The shoulder of a free-swinging arm turns on two ball bearings. This part closes the top of the hub, keeps scale out and retains the upper bearing's outer ring. It turns with the hub.

Measure from the hub's top face, z = 0, and its axis.

- The hub is 50 mm across, bored 35 mm. The bearing (17 x 35 x 10) has its top at z = -3; its inner ring stands still.
- M3 threads, 7 mm deep, lie on a 22 mm radius at 60°, 180° and 300°, in 10 mm round lobes of the hub.
- A fixed sleeve, 20 mm in diameter, rises through the middle to z = 5.5, where a fixed nut begins.
- The arm's weight, about 40 N, passes from hub to bearing through this part.
- Outdoor use, with knocks.
- Quantity: 300 a year.

Everything that matters here is concentric, so the cap is turned from 6061-T6 bar. Only the lobed outline is milled afterwards, and the screw holes drilled in a jig.

A spigot of 34.96 mm centres the cap in the 35 mm bore. It is 3 mm long, so it reaches the outer ring as the flange seats. Its 30 mm bore keeps it away from the inner ring, which does not turn.

The flange is 5 mm thick, which leaves 0.5 mm below the nut. Its middle hole is 21 mm, a gap of 0.5 mm all round the fixed sleeve: enough to turn freely, narrow enough to keep most scale out without a rubbing seal that would drag on the arm.

The outline follows the hub: 50 mm round with three 10 mm lobes, blended at 3.5 mm. Three M3 screws share the 40 N. Paint protects the outside.

The model, in FreeCAD:

```python
"""Hub cap. The hub's top face, z = 0 in the brief, lies at z = 175 here."""

import math
import FreeCAD as App
import Part
from FreeCAD import Vector

CLEAR = {2: 2.2, 3: 3.4, 4: 4.5, 5: 5.5, 6: 6.6, 8: 9}
EDGE = 0.4  # chamfers on turned edges
PLAY = 0.04
HUB_D = 50
HUB_TOP_Z = 175
HUB_CAP_T = 5
HUB_SCREW_R = 22
HUB_SCREW_ANGLE = 60
HUB_LOBE_D = 10
LOBE_BLEND = 3.5
HUB_SPIGOT = 3
HUB_CAP_BORE = 21


def polar(r, degrees, z):
    return Vector(r * math.cos(math.radians(degrees)), r * math.sin(math.radians(degrees)), z)


def circle_of(r, count, start, z):
    return [polar(r, start + 360 * k / count, z) for k in range(count)]


def lobed(z, d, lobe_d, screws):
    """A round flange with a blended lobe at each screw."""
    r, lobe_r = d / 2, lobe_d / 2
    edges = []
    for at in screws:
        reach = math.hypot(at.x, at.y)
        angle = math.degrees(math.atan2(at.y, at.x))
        # each blend arc touches both the flange and the lobe from outside
        blend_r = r + LOBE_BLEND
        turn = math.degrees(math.acos(
            (blend_r**2 + reach**2 - (lobe_r + LOBE_BLEND)**2) / (2 * blend_r * reach)))
        lobe = polar(reach, angle, z)
        blends = []
        for a in (angle - turn, angle + turn):
            centre = polar(blend_r, a, z)
            on_flange = polar(r, a, z)
            on_lobe = lobe + (centre - lobe) * (lobe_r / (lobe_r + LOBE_BLEND))
            inward = (on_flange + on_lobe) * 0.5 - centre
            middle = centre + inward * (LOBE_BLEND / inward.Length)
            blends.append((on_flange, middle, on_lobe))
        first, last = blends
        step = 360 / len(screws)
        edges += [
            Part.Arc(*first).toShape(),
            Part.Arc(first[2], polar(reach + lobe_r, angle, z), last[2]).toShape(),
            Part.Arc(last[2], last[1], last[0]).toShape(),
            Part.Arc(last[0], polar(r, angle + step / 2, z), polar(r, angle + step - turn, z)).toShape(),
        ]
    return Part.Face(Part.Wire(edges))


HUB_SCREWS = circle_of(HUB_SCREW_R, 3, HUB_SCREW_ANGLE, HUB_TOP_Z)
HUB_BLANK_D = 2 * HUB_SCREW_R + HUB_LOBE_D + 1

bottom, top = HUB_TOP_Z - HUB_SPIGOT, HUB_TOP_Z + HUB_CAP_T
spigot_r, recess_r, bore_r = (35 - PLAY) / 2, 30 / 2, HUB_CAP_BORE / 2
points = [
    (recess_r + EDGE, bottom),
    (spigot_r - EDGE, bottom),
    (spigot_r, bottom + EDGE),
    (spigot_r, HUB_TOP_Z),
    (HUB_BLANK_D / 2, HUB_TOP_Z),
    (HUB_BLANK_D / 2, top),
    (bore_r + EDGE, top),
    (bore_r, top - EDGE),
    (bore_r, HUB_TOP_Z),
    (recess_r, HUB_TOP_Z),
    (recess_r, bottom + EDGE),
]
profile = Part.Face(Part.makePolygon([Vector(x, 0, z) for x, z in points + points[:1]]))
cap = profile.revolve(Vector(0, 0, 0), Vector(0, 0, 1), 360)

flange = lobed(HUB_TOP_Z - 2 * HUB_CAP_T, HUB_D, HUB_LOBE_D, HUB_SCREWS)
cap = cap.common(flange.extrude(Vector(0, 0, 4 * HUB_CAP_T)))

for at in HUB_SCREWS:
    cap = cap.cut(Part.makeCylinder(CLEAR[3] / 2, HUB_CAP_T + 2, at - Vector(0, 0, 1)))

result = cap
Part.show(result)
```
